Design the turning piece of a battery latch for a drone. Shut, it hangs down in front of the battery drawer; a quarter turn by hand, without tools, frees it.

Datum: the pivot's axis, level, on the face of the block that carries it.

- The pivot is a shoulder screw, 5 mm in diameter and 6 mm long under a 9 mm head. The block's face is 8 mm square.
- The drawer bears on the latch through a 10 mm round rubber pad centred 16 mm below the axis. Unsqueezed, the pad stands 0.5 mm proud of the block's face.
- The drawer's top edge is 8.5 mm below the axis and must pass when the latch is open.
- The drawer's handle begins 26 mm below the axis.
- A tug on the shut drawer pushes the latch outward with 100 N at the pad.
- It must stay where it is put in spite of vibration. Outdoors, gloved hands.
- 50 a year.

The neighbours set the outline. At 14 mm wide, the open wing reaches 7 mm below the axis and clears the drawer by 1.5 mm. At 24 mm long it covers the whole pad, yet stays 2 mm above the handle.

The plate is 4.8 mm thick. That leaves 1.2 mm under the screw's head for a 1.5 mm rubber ring, whose squeeze holds the wing in place. The tug acts 12.8 mm from that ring: 100 x 12.8 / (14 x 4.8²/6) = 24 MPa. Beside the pivot's 5.4 mm hole only 8.6 mm of the width is left, so the stress there can reach 24 x 14 / 8.6 = 39 MPa.

ASA bears this along its printed beads, where it breaks at about 60 MPa in bending, but not well across its layers, so the wing is printed solid, lying on its back. The back's edge is chamfered 1.5 mm to ride up onto the pad.

A fin 4 mm thick stands 11.2 mm out as the grip. It starts 7 mm from the axis, clear of the screw's head.

CAD program (build123d, mm):

```python
"""Latch wing. Lies on its back. Shut, it hangs down over the drawer's rubber pad; a quarter turn frees the drawer."""

from build123d import *

LEAD_IN = 0.5
BOND_GAP = 0.2
WINDOW_R = 1.5
WING_W, WING_L, WING_T, WING_H, WING_FIN = 14, 24, 4.8, 16, 4
PIVOT_D = 5
UP = (Align.CENTER, Align.CENTER, Align.MIN)


def at_height(shapes, z):
    return [s for s in shapes if abs(s.bounding_box().min.Z - z) < 0.01 and s.bounding_box().size.Z < 0.01]


with BuildPart() as wing:
    with BuildSketch():
        with Locations((0, (WING_L - WING_W / 2) / 2)):
            SlotOverall(WING_L + WING_W / 2, WING_W, rotation=90)
    extrude(amount=WING_T)
    chamfer(at_height(wing.edges(), 0), 3 * LEAD_IN)
    with BuildSketch(Plane.XY.offset(WING_T)):
        with Locations((0, WING_W / 2)):
            RectangleRounded(WING_FIN, WING_L - WING_W / 2 - 1, WINDOW_R, align=(Align.CENTER, Align.MIN))
    extrude(amount=WING_H - WING_T)
    Cylinder(PIVOT_D / 2 + BOND_GAP, WING_H, align=UP, mode=Mode.SUBTRACT)

result = wing.part
```
